At the infeed end of a bag conveyor the belt turns round a free-running roller. 1,500 a year are needed.

The roller turns on a fixed 12 mm axle with a 6201 bearing (12 x 32 x 10) at each end. The conveyor's sides are 157 mm apart inside, and a 3 mm spacer washer sits between each bearing's inner ring and the side. The belt is 150 mm wide and 2 mm thick, and its underside must run 25 mm from the axle's centre. Allow 200 N of total belt pull, at up to 75 rpm. The axle has to slide out by hand when the belt is changed, so the bearings stay in the roller.

The running height gives a 50 mm diameter. The washers leave 157 - 6 = 151 mm, so I make the roller 150 long: the full width of the belt, with 1 mm of end play.

Thick-walled 6061 tube suits this, because the middle needs no machining inside. The bore is 27 mm, which leaves an 11.5 mm wall. Each end is bored to 31.98 mm, 10 deep, so a bearing presses in flush with the end face and stays put when the axle is drawn. The step down to 27 mm gives the outer ring a 2.5 mm shoulder; a 6201 wants a shoulder bore of no more than 27.8 mm. With a 30 mm bore the step would be only 1 mm high, and the outer ring's rounded corner takes at least 0.6 mm of that, so 0.4 mm at most would be left to stop the ring.

At 200 N each bearing carries 100 N, and the wall hardly notices it. Both outer edges are chamfered by 0.5 mm, and the bearing seats have a lead-in for pressing.

CAD program (CadQuery, mm):

```python
"""Tail roller."""

import cadquery as cq

B6201 = (12, 32, 10)
GRIP = 0.02
SEAT_6201 = B6201[1] - GRIP
ROLLER_D = 50
TAIL_L = 150


def turned(*profile):
    """A solid of revolution about z from (diameter, z) corners."""
    return (
        cq.Workplane("XZ")
        .polyline([(d / 2, z) for d, z in profile])
        .close()
        .revolve(360, (0, 0), (0, 1))
    )


end, bore = TAIL_L / 2, SEAT_6201
roller = turned(
    (27, 0), (ROLLER_D, 0), (ROLLER_D, end - 0.5), (ROLLER_D - 1, end), (bore + 1, end), (bore, end - 0.5),
    (bore, end - B6201[2]), (27, end - B6201[2]),
).mirror("XY", union=True)

result = roller
```
